This open-topped carrier turns inside a rolling pet ball, 200,000 a year; from the ball's centre, z up, it has a cavity of 22.6 mm radius, 20.28 at the waist. Below, it runs in a bush (bore 7.3, thrust face z = -18.4, 2.7 deep, float 0.3 each way), held on by a pressed-in 4 x 7 mm pin whose head starts at z = -21.55 and whose shank is knurled for grip from 4.2 mm above that; a drop puts 300 N across this pivot or 600 N along it. It locates a motor (15.5 mm can, 12 over flats facing x, boss 4.8, front at z = -13, axis x = 8.45, 6.2 mm pinion beneath, in a ring gear 21.2 mm wide inside, from z = -15 down), a cell 6 x 26.5 x 20 high centred at x = -3.15, y = -0.5, z = -3 with 1.35 mm foam at +x and +y, an 11 mm wide ballast leg at x = 14.55 to 17.3, a board at z = 8.35, and a lid at z = 5.6 with four 2 mm screws at radius 16.3 (50, 130, 230, 310 degrees) and a socket window at x = -15.7.

So many seats in one piece call for a moulding. PA6 runs well on a bush and takes thread-forming screws. Everything draws along z, with walls of 1.2 mm and ribs of 1.

The pivot is moulded on: a 7 mm journal under a hub of 4.8 mm radius, tied to the floor by six gussets that leave the pinion free. At the worst end of the float the journal bears on 2.25 mm, so 300 N gives 19 MPa. The pin's hole is 3.98 mm wide and also cores out the hub.

A cradle up to z = 0 takes the motor's torque on the flat toward the cell and is open toward the ballast, which has its own guides. Two walls and two stops frame the cell. Gussets at the four posts carry the board, and the posts' heads rise through it to centre board and lid. Flutes from below hollow the posts, so they don't sink. A tongue shuts the window under the socket.

The model, in build123d:

```python
"""Core tub."""

from functools import cache
from math import cos, radians, sin, sqrt, tan
from build123d import *

DRAFT, RIB_DRAFT = 1, 0.6
LEAD_IN, ROOT_R = 0.4, 0.4
END_FLOAT = 0.3  # each way from the ball's centre; about half of it goes as the nylon core swells and warms
JOURNAL_R, HUB_R, HUB_GUSSETS, HUB_REACH = 3.5, 4.8, 6, 10  # journal of the lower bearing, in one with the tub
PIVOT_Z = -18.4
PIVOT_BUSH_H = 2.7
PIVOT_PLAY = 0.2
HUB_Z = PIVOT_Z + END_FLOAT
PIN_D = 4
PIN_GRIP = 0.02
PIN_FLOAT = END_FLOAT + 0.15  # in the shut ball the upper bush takes the thrust first
PIN_Z = PIVOT_Z - PIVOT_BUSH_H - PIN_FLOAT
MODULE = 0.5
PINION_TEETH, RING_TEETH = 10, 44
MOTOR_X = MODULE * (RING_TEETH - PINION_TEETH) / 2 - PIVOT_PLAY / 4  # the core's weight takes up the pivot's play, into the mesh
CORE_R, WAIST_R, WALL, RIB = 21.8, 19.7, 1.2, 1
FLOOR_Z = -13
SEAM_Z = 5.6
POST_CIRCLE_R, POST_R, POST_ENTRY = 16.3, 2.1, 0.7
POST_ANGLES = (50, 130, 230, 310)
GUSSET_R = 11.3
SCREW_D = 2
PILOT_D = 1.6
PILOT_FOOT_Z = 2.7
CRADLE_TOP, FRAME_TOP, FRAME_L, STOP_TOP = 0, 4, 18, 1.5
MOTOR_D = 15.5
MOTOR_FLATS = 12
MOTOR_BOSS_D = 4.8
MOTOR_PLAY, MOTOR_BOSS_PLAY = 0.05, 0.02
BALLAST_W = 11
BALLAST_BACK_X = 17.3
BALLAST_FOOT_Z = -7
BALLAST_PLAY = 0.05
CELL_T = 6
CELL_W = 20
CELL_L = 26.5
FOAM_LEFT = 0.675
SIDE_CUSHION = (16, 14, 2)
EDGE_CUSHION = (14, 5, 2)
FOAM_SQUEEZED = FOAM_LEFT * SIDE_CUSHION[2]
MIDDLE_WALL_X = MOTOR_X - MOTOR_FLATS / 2 - MOTOR_PLAY - RIB - 0.2
CELL_X = MIDDLE_WALL_X - FOAM_SQUEEZED - CELL_T / 2
CELL_Y = -0.5
BOARD_T = 1
BOARD_Z = FLOOR_Z + CELL_W + FOAM_SQUEEZED
BOARD_TOP = BOARD_Z + BOARD_T
POST_TOP = BOARD_TOP + POST_ENTRY
USB_W = 8.94
USB_X = -16.6
USB_POCKET_W = 13
USB_WALL_X = USB_X + 0.9  # inner face of the wall behind the pocket
ON_BASE = (Align.CENTER, Align.CENTER, Align.MIN)
UNDER_TOP = (Align.CENTER, Align.CENTER, Align.MAX)


def leg(radius, other):
    """The second coordinate of a point on a circle about the ball's centre."""
    return sqrt(radius**2 - other**2)


def lean(height, angle=DRAFT):
    return height * tan(radians(angle))


def polar(radius, angle):
    return radius * cos(radians(angle)), radius * sin(radians(angle))


def ball_arc(start, end):
    """The arc about the ball's centre between two points of a profile."""
    a, b = Vector(start), Vector(end)
    return ThreePointArc(a, (a + b).normalized() * a.length, b)


def corners(profile, *points):
    """The corners of a profile that lie at these points."""
    return [profile.vertices().sort_by_distance(point)[0] for point in points]


def core_form(end_z, inset):
    """The tub or the dome, solid, from the seam to its flat end, that far inside its outer face."""
    ball_r, waist_r, way = CORE_R - inset, WAIST_R - inset, 1 if end_z > SEAM_Z else -1
    knee_r = waist_r - lean(abs(way * leg(ball_r, waist_r) - SEAM_Z))
    with BuildPart(mode=Mode.PRIVATE) as form:
        with BuildSketch(Plane.XZ) as profile:
            with BuildLine():
                start, end = (knee_r, way * leg(ball_r, knee_r)), (leg(ball_r, end_z), end_z)
                Polyline(end, (0, end_z), (0, SEAM_Z), (waist_r, SEAM_Z), start)
                ball_arc(start, end)
            make_face()
            fillet(corners(profile, start, end), 1.5 * WALL - inset)
        revolve(axis=Axis.Z)
    return form.part


def post_slots(radius):
    """Round at each post, and running straight out through the wall."""
    with BuildSketch(mode=Mode.PRIVATE) as slots:
        for angle in POST_ANGLES:
            with Locations(polar(POST_CIRCLE_R + 3, angle)):
                SlotCenterToCenter(6, 2 * radius, rotation=angle)
    return slots.sketch


def usb_patch(x, width, corner):
    """From x outward through the wall on the socket's side."""
    with BuildSketch(mode=Mode.PRIVATE) as patch:
        with Locations((x - 5, 0)):
            RectangleRounded(10, width, corner)
    return patch.sketch


def motor_outline(more):
    with BuildSketch(mode=Mode.PRIVATE) as outline:
        Circle(MOTOR_D / 2 + more)
        Rectangle(MOTOR_FLATS + 2 * more, 2 * MOTOR_D, mode=Mode.INTERSECT)
    return outline.sketch


POSTS = [polar(POST_CIRCLE_R, angle) for angle in POST_ANGLES]
TUB_FOOT_Z = FLOOR_Z - WALL


def pivot_hub():
    """Hangs under the tub: gussets, the hub whose face takes the thrust, and the journal."""
    height, tip_r = TUB_FOOT_Z - HUB_Z, JOURNAL_R - lean(HUB_Z - PIN_Z, RIB_DRAFT)
    with BuildPart(mode=Mode.PRIVATE) as hub:
        with BuildSketch(Plane.XY.offset(TUB_FOOT_Z)):
            with PolarLocations(0, HUB_GUSSETS // 2, 180 / HUB_GUSSETS, 180):
                Rectangle(2 * HUB_REACH + 1, RIB + lean(height))
        extrude(amount=-height, taper=RIB_DRAFT)
        with Locations((0, 0, TUB_FOOT_Z)):
            Cone(HUB_R - 0.6, HUB_REACH, height, align=UNDER_TOP, mode=Mode.INTERSECT)
        with BuildSketch(Plane.XZ) as profile:
            Polygon((0, PIN_Z), (tip_r, PIN_Z), (JOURNAL_R, HUB_Z), (HUB_R, HUB_Z), (HUB_R + lean(height), TUB_FOOT_Z), (0, TUB_FOOT_Z), align=None)
            fillet(corners(profile, (JOURNAL_R, HUB_Z)), ROOT_R)
            chamfer(corners(profile, (tip_r, PIN_Z)), 0.3)
        revolve(axis=Axis.Z)
    return hub.part


@cache
def tub_outside():
    """The tub, solid, with the flutes that core out its posts and the channel under the socket."""
    with BuildPart() as outside:
        add(core_form(TUB_FOOT_Z, 0))
        depth = PILOT_FOOT_Z - TUB_FOOT_Z
        with BuildSketch(Plane.XY.offset(TUB_FOOT_Z)):
            add(post_slots(POST_R - RIB + lean(depth, RIB_DRAFT)))
        extrude(amount=depth, taper=RIB_DRAFT, mode=Mode.SUBTRACT)
        depth = SEAM_Z - WALL - TUB_FOOT_Z
        with BuildSketch(Plane.XY.offset(TUB_FOOT_Z)):
            add(usb_patch(USB_WALL_X - WALL + lean(depth), USB_POCKET_W, 1))
        extrude(amount=depth, taper=DRAFT, mode=Mode.SUBTRACT)
        add(pivot_hub())
    return outside.part


def cell_frame():
    """Two walls along the cell, and at each end a stop that a web ties to the tub's side. Their tops lead the cushions in."""
    base = Plane.XY.offset(TUB_FOOT_Z)
    with BuildPart(mode=Mode.PRIVATE) as frame:
        height = FRAME_TOP - TUB_FOOT_Z
        root = RIB + 2 * lean(height, RIB_DRAFT)
        with BuildSketch(base):
            with Locations((MIDDLE_WALL_X + root / 2 - 0.1, 0), (CELL_X - (CELL_T + root) / 2, 0)):
                Rectangle(root, FRAME_L)
        extrude(amount=height, taper=RIB_DRAFT)
        chamfer(frame.edges().group_by(Axis.Z)[-1], 0.25)
        height = STOP_TOP - TUB_FOOT_Z
        root = RIB + 2 * lean(height, RIB_DRAFT)
        with BuildSketch(base):
            for side, room in ((-1, 0), (1, FOAM_SQUEEZED - 0.1)):
                y = CELL_Y + side * (CELL_L / 2 + room + root / 2)
                with Locations((CELL_X, y)):
                    Rectangle(EDGE_CUSHION[1], root)
                with Locations((CELL_X, y + side * 2.5)):
                    Rectangle(root, 5)
        extrude(amount=height, taper=RIB_DRAFT)
        chamfer(frame.edges().filter_by_position(Axis.Z, STOP_TOP - 0.01, STOP_TOP + 0.01), 0.25)
    return frame.part


def ballast_guides():
    """Two cheeks from the motor's cradle to the tub's side, and between them two ribs behind the ballast's leg."""
    height = FRAME_TOP - TUB_FOOT_Z
    root, foot = RIB + 2 * lean(height, RIB_DRAFT), lean(BALLAST_FOOT_Z - TUB_FOOT_Z, RIB_DRAFT)
    with BuildPart(mode=Mode.PRIVATE) as guides:
        with BuildSketch(Plane.XY.offset(TUB_FOOT_Z)):
            for side in (-1, 1):
                with Locations((MOTOR_X + MOTOR_FLATS / 2 - RIB, side * (BALLAST_W / 2 + BALLAST_PLAY - foot + root / 2))):
                    Rectangle(8, root, align=(Align.MIN, Align.CENTER))
                with Locations((BALLAST_BACK_X + BALLAST_PLAY - foot, side * BALLAST_W / 5)):
                    Rectangle(4, root, align=(Align.MIN, Align.CENTER))
        extrude(amount=height, taper=RIB_DRAFT)
        chamfer(guides.edges().group_by(Axis.Z)[-1], 0.3)
    return guides.part


@cache
def make_core_tub():
    base = Plane.XY.offset(TUB_FOOT_Z)
    with BuildPart() as frames:
        # motor cradle, open behind the motor for the ballast
        height = CRADLE_TOP - TUB_FOOT_Z
        with BuildSketch(base):
            with Locations((MOTOR_X, 0)):
                add(motor_outline(MOTOR_PLAY + RIB + 2 * lean(height, RIB_DRAFT)))
        extrude(amount=height, taper=RIB_DRAFT)
        with Locations((MOTOR_X + MOTOR_FLATS / 2, 0, TUB_FOOT_Z)):
            Box(MOTOR_FLATS, BALLAST_W + RIB, height, align=ON_BASE, mode=Mode.SUBTRACT)
        add(ballast_guides())
        add(cell_frame())
        # posts, and the wall under the socket
        height = SEAM_Z - TUB_FOOT_Z
        with BuildSketch(base):
            add(post_slots(POST_R + 0.1 + lean(height, RIB_DRAFT)))
        extrude(amount=height, taper=RIB_DRAFT)
        with BuildSketch(base):
            add(usb_patch(USB_WALL_X + lean(height), USB_POCKET_W + 2 * WALL, 1 + WALL))
        extrude(amount=height, taper=DRAFT)
    with BuildPart() as room:
        add(core_form(FLOOR_Z, WALL))
        add(frames.part, mode=Mode.SUBTRACT)
    with BuildPart() as gussets:  # they carry the board
        height = BOARD_Z - TUB_FOOT_Z
        with BuildSketch(base):
            for angle in POST_ANGLES:
                with Locations(polar((GUSSET_R + POST_CIRCLE_R - POST_R + 0.5) / 2, angle)):
                    Rectangle(POST_CIRCLE_R - POST_R + 0.5 - GUSSET_R + 0.4, RIB + 2 * lean(height, RIB_DRAFT), rotation=angle)
        extrude(amount=height, taper=RIB_DRAFT)
        split(bisect_by=Plane.XY.offset(FLOOR_Z - WALL / 2))
    with BuildPart() as head:  # the posts' heads centre the board and the dome
        Cone(POST_R, POST_R - lean(POST_TOP - SEAM_Z), POST_TOP - SEAM_Z, align=ON_BASE)
        chamfer(head.edges().sort_by(Axis.Z)[-1], 0.3)
    with BuildPart() as tub:
        add(tub_outside())
        add(room.part, mode=Mode.SUBTRACT)
        with Locations(*[(x, y, SEAM_Z) for x, y in POSTS]):
            add(head.part)
        add(gussets.part)
        with BuildSketch(Plane.XY.offset(SEAM_Z)):  # tongue that shuts the dome's window under the socket
            with Locations((USB_WALL_X - 0.03 - RIB / 2, 0)):
                Rectangle(RIB, USB_W)
        extrude(amount=BOARD_TOP - 0.1 - SEAM_Z, taper=RIB_DRAFT)
        depth = FRAME_TOP - FLOOR_Z
        with BuildSketch(Plane.XY.offset(FRAME_TOP)):  # the motor's pocket
            with Locations((MOTOR_X, 0)):
                add(motor_outline(MOTOR_PLAY + lean(depth, RIB_DRAFT)))
        extrude(amount=-depth, taper=RIB_DRAFT, mode=Mode.SUBTRACT)
        with BuildSketch(Plane.XY.offset(CRADLE_TOP)):  # lead-in of the cradle's two cheeks
            with Locations((MOTOR_X, 0)):
                add(motor_outline(MOTOR_PLAY + LEAD_IN))
                Rectangle(MOTOR_FLATS - 0.4, 2 * MOTOR_D, mode=Mode.INTERSECT)
        extrude(amount=-2 * LEAD_IN, taper=30, mode=Mode.SUBTRACT)
        with Locations((MOTOR_X, 0, FLOOR_Z)):
            CounterSinkHole((MOTOR_BOSS_D + MOTOR_BOSS_PLAY) / 2, MOTOR_BOSS_D / 2 + 0.35, WALL, 90)
        with Locations(*[(x, y, POST_TOP) for x, y in POSTS]):
            depth = POST_TOP - PILOT_FOOT_Z
            Cone(PILOT_D / 2 - lean(depth / 2, RIB_DRAFT), PILOT_D / 2 + lean(depth / 2, RIB_DRAFT), depth, align=UNDER_TOP, mode=Mode.SUBTRACT)
            Cone(PILOT_D / 2 - 0.1, SCREW_D / 2 + 0.1, LEAD_IN, align=UNDER_TOP, mode=Mode.SUBTRACT)
        with Locations(Plane((0, 0, PIN_Z), z_dir=(0, 0, -1))):  # the pin's hole runs on, to core out the hub
            CounterSinkHole((PIN_D - PIN_GRIP) / 2, PIN_D / 2 + 0.3, TUB_FOOT_Z - PIN_Z, 90)
    return tub.part


result = make_core_tub()
```
